We need the door that shuts a toy's button cells away from children. Sizes are in mm: x rearward from the body's seam, y from its middle, heights from the door's mid-height.

- The opening is 14.4 high. Its left edge is at y = −14; the right edge slants from 21.5 at the bottom to 16.5 at the top. Its seat lies 1.3 under the skin, and 0.6 deeper from the left edge to about y = −9.4, where the door needs room to slide.
- The skin is curved: x = 19.9 in the middle, 17.7 at the left edge.
- The shell has a ledge at x = 15.3, y = −14, leaning 17° with the back. The pocket behind it is 1.9 deep and 9.8 wide. Beside it, toward the cells, the seat is cut away over the same width, down to 1.9 under the ledge.
- At y = 16 a recess 5.6 across ends at x = 14. A captive 1.7 x 10 screw goes there, with a retaining washer 3.6 across and 0.2 thick under the door, in a well 3.9 across and 0.3 deep in the recess's floor.
- The cells reach x = 13.8 and must stay down. Their bays are open toward the door from y = −12.9 to 12.9.

A child may pull outward with 50 N at y = −9. Yearly need: 300,000.

The pull lies close to the ledge, so that side takes about 50 × 25/30.8 = 41 N and the screw only 9 N. A tongue 9 wide, 1.5 thick and 1.6 long hooks under the ledge. Its root, about 1.8 thick, is the tongue's weakest section: with a lever of 1.9 it sees about 19 MPa, under half of ABS's yield.

The door is injection moulded, 1.3 thick on the curve of the back, with a 0.2 gap all round. It is gated at the tongue's tip, out of sight.

At the screw, a 5.1 boss reaches down to x = 14. The screw's head sits in a counterbore at x = 15.1, and a flat 4 across underneath gives the washer an even seat.

To open, the door swings about its left edge and then slides off the ledge. Its right end is therefore bevelled 15° underneath to clear the recess. A rib 1.1 wide runs 0.4 above the cells and keeps them in place. It also stiffens the door: 9.4 × 25 = 235 N·mm on about 7.6 mm³ is some 30 MPa.

The model, in CadQuery:

```python
"""Battery door. x and y are the brief's; z is counted from the floor, and the door's mid-height is at z = 35.7. The bell is the toy's body."""

import math
import cadquery as cq

DRAFT, PIN_DRAFT, LEAD_IN = 0.6, 0.8, 0.3
SKIRT_Z, BELL_TOP, DOME = 4, 60, 3
BELL_SIDE = (27.3, 0.18, 3.4)
BELL_DEPTH = (24.7, 0.21, 2.5)
BELL_FULLNESS = 2.7
CELL_D = 11.6
CELL_Z = 35.7
CELL_X = 8
DOOR_LEFT, DOOR_TOP_RIGHT, DOOR_LOW_RIGHT, DOOR_H, DOOR_T, DOOR_GAP = -14, 16.5, 21.5, 14.4, 1.3, 0.2
DOOR_SCREW_Y, DOOR_SEAT_X, DOOR_BOSS_X = 16, 15.1, 14
DOOR_SCREW_D = 1.7
KEEPER_D = 3.6
TONGUE_W, TONGUE_L, TONGUE_T, LEDGE_X, LEDGE_LEAN = 9, 1.6, 1.5, 15.3, 17
DOOR_BEVEL = 15
BAY_END = 12.9


def rise(length, angle=DRAFT):
    return length * math.tan(math.radians(angle))


def rod(start, way, length, d, draft):
    """A round of diameter d at its start, which grows by the draft along its way."""
    return cq.Solid.makeCone(d / 2, d / 2 + rise(length, draft), length, cq.Vector(*start), cq.Vector(*way))


def bar(start, length, w, h, draft=DRAFT):
    """A bar along x, w across and h high at its start, which grows by the draft along its way."""
    x, y, z = start
    grow = rise(length, draft)
    far_end = cq.Plane(origin=(x + length, y, z), xDir=(0, 1, 0), normal=(-1, 0, 0))
    return cq.Workplane(far_end).rect(w + 2 * grow, h + 2 * grow).extrude(length, taper=draft)


def bell_size(profile, z, inset=0):
    size, taper, late = profile
    t = max(z - SKIRT_Z, 0) / (BELL_TOP - inset - SKIRT_Z)
    return (size * (1 - taper * t) - inset) * (1 - t ** late) ** (1 / DOME)


def bell_section(z, inset=0):
    """The rear shell's outline at height z. It leans in from the seam for draft, and runs a little past the seam."""
    w, depth, n = bell_size(BELL_SIDE, z, inset), bell_size(BELL_DEPTH, z, inset), BELL_FULLNESS
    lean = 0.02 * depth * min(BELL_SIDE[0] / w, 4)
    points = [cq.Vector(-0.19 * depth, w + 0.19 * lean, z)]
    for k in range(9):
        s, c = math.sin(k * math.pi / 16), math.cos(k * math.pi / 16)
        r = (s ** n + abs(c) ** n) ** (-1 / n)
        points.append(cq.Vector(depth * r * s, (w - lean * r * s) * r * c, z))
    points += [cq.Vector(p.x, -p.y, z) for p in points[-2::-1]]
    skin = cq.Edge.makeSpline(points, parameters=list(range(len(points))))
    return cq.Wire.assembleEdges([skin, cq.Edge.makeLine(points[-1], points[0])])


def bell(inset=0):
    """The rear half of the bell, inset under its skin."""
    foot, top = SKIRT_Z - 1, BELL_TOP - inset
    heights = [top - (top - foot) * (1 - 0.955 * k / 17) ** 2.5 for k in range(18)]
    return cq.Workplane(obj=cq.Solid.makeLoft([bell_section(z, inset) for z in heights]))


def door_blank(start=6):
    """The door's outline, less the gap all round, from x = start to the rear."""
    z0, z1 = CELL_Z - DOOR_H / 2, CELL_Z + DOOR_H / 2
    return (
        cq.Workplane("YZ", origin=(start, 0, 0))
        .polyline([(DOOR_LEFT, z0), (DOOR_LOW_RIGHT, z0), (DOOR_TOP_RIGHT, z1), (DOOR_LEFT, z1)])
        .close()
        .offset2D(-DOOR_GAP)
        .extrude(20)
        .edges("|X")
        .fillet(0.9 - DOOR_GAP)
    )


def door_hook():
    """The tongue that hooks under the shell's ledge, on a root that flares into the door"""
    top, low = -0.1, -0.1 - TONGUE_T
    lean = math.radians(LEDGE_LEAN)
    ledge = cq.Plane(
        origin=(LEDGE_X, DOOR_LEFT, CELL_Z),
        xDir=(0, 1, 0),
        normal=(math.sin(lean), 0, -math.cos(lean)),
    )
    return (
        cq.Workplane(ledge)
        .moveTo(-TONGUE_L, low)
        .lineTo(1, low)
        .lineTo(1.9, low + 0.9)
        .lineTo(2.1, 1.3)
        .lineTo(2.9, 2.1)
        .lineTo(2.9, 4)
        .lineTo(DOOR_GAP, 4)
        .lineTo(DOOR_GAP, top + DOOR_GAP)
        .tangentArcPoint((0, top), relative=False)
        .lineTo(LEAD_IN - TONGUE_L, top)
        .lineTo(-TONGUE_L, top - LEAD_IN)
        .close()
        .extrude(TONGUE_W, both=True)
        .intersect(bar((11, DOOR_LEFT, CELL_Z), 12, 10, TONGUE_W))
    )


door = door_blank().cut(bell(DOOR_T))
door = door.union(
    cq.Workplane("YZ", origin=(DOOR_BOSS_X, DOOR_SCREW_Y, CELL_Z)).circle(5.1 / 2).extrude(6)
)
door = door.union(door_hook())

# the rib that keeps the cells down runs from the hook through the boss behind the middle hole
rib_x, rib_from, rib_to = CELL_X + CELL_D / 2 + 0.4, DOOR_LEFT + 1.5, BAY_END - 2.2
door = door.union(bar((rib_x, (rib_from + rib_to) / 2, CELL_Z), 8, rib_to - rib_from, 1.1))
door = door.union(rod((rib_x, 0, CELL_Z), (1, 0, 0), 8, 4.6, DRAFT))
door = door.intersect(bell())

# the screw's end is bevelled underneath, so that it swings clear of the recess
edge = cq.Vector(0, DOOR_H, DOOR_LOW_RIGHT - DOOR_TOP_RIGHT).normalized()
middle = cq.Vector(DOOR_BOSS_X - 0.1, (DOOR_LOW_RIGHT + DOOR_TOP_RIGHT) / 2, CELL_Z) - edge * DOOR_GAP
bevel = cq.Plane(origin=middle, normal=edge - cq.Vector(rise(1, DOOR_BEVEL), 0, 0))
door = door.cut(cq.Workplane(bevel).rect(40, 40).extrude(20))

# a flat seat for the screw's washer, where the door's curve dips under its boss
door = door.cut(
    rod((DOOR_BOSS_X, DOOR_SCREW_Y, CELL_Z), (-1, 0, 0), 2, KEEPER_D + 2 * DOOR_GAP, PIN_DRAFT)
)
door = (
    door.copyWorkplane(cq.Workplane("YZ", origin=(DOOR_SEAT_X + 5, DOOR_SCREW_Y, CELL_Z)))
    .pushPoints([(0, 0)])
    .cboreHole(DOOR_SCREW_D + 0.2, 3.5, 5)
)
door = (
    door.copyWorkplane(cq.Workplane("YZ", origin=(bell_size(BELL_DEPTH, CELL_Z) + 1, 0, CELL_Z)))
    .pushPoints([(0, 0)])
    .cboreHole(1.5, 2.8, 2.8)
)

result = door
```
